A pipette's head must turn by hand on the handle and stay at any angle, yet also unscrew for steam at 121 °C. The part that joins them stays with the head. Distances run from the handle's lower face. Above it the handle has a 19.4 x 1 mm thread, 8 mm deep, and a moving ring comes down to 8 mm. Below it the head's two shells close round the part with a lip 17.8 mm in bore, from 1.2 to 2.9 mm down; above the lip is a recess 21.1 mm wide, and under it a chamber 20.5 mm wide, narrowing to 19.4 mm at 4.8 mm down, ends at a wall 6.1 mm down. A 14 x 2 mm O-ring in the chamber supplies the friction. An 11.4 mm spring passes through the middle. A 1.8 mm pin, pushed in radially 2.8 mm down, must lock head and part together against about 600 N mm. 20,000 a year.

PPSU keeps its strength in repeated steam, and the thread depends on that. The shells' lip sits in a groove: a journal 17.6 mm across and 1.8 mm long, with 0.1 mm of play each way.

The flange under the lip is 20.2 mm across and 1.6 mm thick. It leaves 1.6 mm to the wall, so the 2 mm O-ring is squeezed 20 % and presses the flange up against the lip. A 14 mm spigot keeps the ring central.

Above the groove, a 20.8 mm shoulder seats on the handle's face, so the thread tightens against a solid stop. The thread is 7 mm long, and the part ends at 7.5 mm, 0.5 mm short of the moving ring. The bore is 11.8 mm at its narrowest and clears the spring. A blind radial hole takes the locking pin. It is 2 mm across, because a hole of the pin's own 1.8 mm would leave no play to push it in by hand. The pin passes through the shell first, and the shell's hole is still drawn at 1.8 mm; it too must be 2 mm before the parts are made. Two mould splits form groove, thread and hole.

CAD program (build123d, mm):

```python
"""Neck adapter. z runs up into the handle from the flange's lower face, 4.5 mm below the handle's lower face.

Names in _X are stations along the pipette; the handle's lower face is at 106.5.
"""

from build123d import *

WEB_X = 100.4
FLANGE_X = 102
FLANGE_T = 1.6
FLANGE_R = 10.1
JOURNAL_R, JOURNAL_L, ABUTMENT_R = 8.8, 1.8, 10.4
COUPLING_D = 19.4
COUPLING_L = 7
ADAPTER_TOP_X = 114
PIN_X, PIN_D, PIN_PLAY = 103.7, 1.8, 0.2  # a pin put in here radially, from the -Y side, locks the swivel, to screw the head off or on
FRICTION_BORE = 14
HANDLE_X = 106.5


def outline(points, plane=Plane.XY):
    clockwise = sum((b[0] - a[0]) * (b[1] + a[1]) for a, b in zip(points, [*points[1:], points[0]])) > 0
    with BuildSketch(plane) as sketch:
        Polygon(*(points[::-1] if clockwise else points), align=None)
    return sketch.sketch


def turned(points, mode=Mode.ADD):
    """Revolves (radius, z) about z."""
    return revolve(outline(points, Plane.XZ), Axis.Z, mode=mode)


CUT = Mode.SUBTRACT
UP = (Align.CENTER, Align.CENTER, Align.MIN)

seat, top, spigot, thread = HANDLE_X - FLANGE_X, ADAPTER_TOP_X - FLANGE_X, FRICTION_BORE / 2, COUPLING_D / 2
foot, journal = WEB_X + 0.3 - FLANGE_X, FLANGE_T + JOURNAL_L
with BuildPart() as adapter:
    turned([(5.9, foot), (spigot, foot), (spigot, 0), (FLANGE_R, 0), (FLANGE_R, FLANGE_T), (JOURNAL_R, FLANGE_T), (JOURNAL_R, journal),
            (ABUTMENT_R, journal), (ABUTMENT_R, seat), (thread, seat), (thread, seat + COUPLING_L), (thread - 0.6, top),
            (7.25, top), (7.15, seat + 1), (6, journal)])
    with Locations(Plane.XZ.location * Pos(0, PIN_X - FLANGE_X, spigot + 0.2)):
        Cylinder((PIN_D + PIN_PLAY) / 2, 4, align=UP, mode=CUT)

result = adapter.part
```
